This panel closes a water bath from below and sits between the bath and its feet. Datum is the centre of the bath, seen in plan.

The housing above it is 350 x 318 mm outside with R6 corners and has a flange 20 mm wide turned inward. Its M4 threads are at (±110, ±148) and (±164, ±100). Four rubber feet, 20 mm across, go under (±141, ±100), each with an M4 screw that passes up into a tank support standing on the panel at the same spot. Up to 70 N goes down through each. Housing and supports are welded, so expect their threads to stray by some tenths.

The electrics above need cool air along the front and rear, but no finger may get in. The bench can be wet. Mains wiring runs above the panel, so the panel must be earthed: an M4 weld stud for the earth wire stands on its upper face at (20, -75), with -y toward the rear. Quantity: 3,000 a year.

The supports stand directly over the feet, so the load passes through the sheet and hardly bends it. Flat 1 mm DC01 does, powder-coated against the wet bench. The coat insulates, so the screws are no sure earth. The earth stud needs no hole, but it is welded on before coating and masked, so that its thread and flange stay bare. A turret punch makes the panel from repeated hits without a die of its own.

At 344 x 312 mm it stays 3 mm inside the housing's edge all round. All twelve screw holes are 5.5 mm for M4, which gives 0.75 mm of play each way for the welded parts.

Air enters through two rows of 13 slots, 30 x 4 mm, centred 112 mm in front of and behind the middle. That is about 3,000 mm² of opening. A 4 mm slot keeps fingers out, and the 12 mm pitch leaves webs of 8 mm. The slots end 12 mm short of the housing's flange, so none is covered.

The part in CadQuery (millimetres):

```python
"""Bottom."""

import cadquery as cq

T = 1
CASE_W, CASE_D, CASE_R = 350, 318, 6
FOOT_Y = 100
BOTTOM_INSET, SCREW_INSET = 3, 11
CASE_NUTS = [(s * x, y) for s in (-1, 1) for x, y in ((110, CASE_D / 2 - SCREW_INSET), (CASE_W / 2 - SCREW_INSET, FOOT_Y))]  # beside the feet
BOTTOM_SCREWS = [(x, s * y) for s in (-1, 1) for x, y in CASE_NUTS]
VENT_L, VENT_W, VENT_PITCH, VENTS, VENT_Y = 30, 4, 12, 13, 112
BOTTOM_HOLE = 5.5
STAY_X = 128
FOOT_OUT = 13
FEET = [(i * (STAY_X + FOOT_OUT), j * FOOT_Y) for i in (-1, 1) for j in (-1, 1)]

bottom = (
    cq.Workplane("XY")
    .box(CASE_W - 2 * BOTTOM_INSET, CASE_D - 2 * BOTTOM_INSET, T, centered=(True, True, False))
    .edges("|Z")
    .fillet(CASE_R)
    .faces(">Z")
    .workplane(origin=(0, 0, 0))
    .pushPoints(BOTTOM_SCREWS + FEET)
    .hole(BOTTOM_HOLE)
    .faces(">Z")
    .workplane(origin=(0, 0, 0))
    .rarray(VENT_PITCH, 2 * VENT_Y, VENTS, 2)
    .slot2D(VENT_L, VENT_W, 90)
    .cutThruAll()
)

result = bottom
```
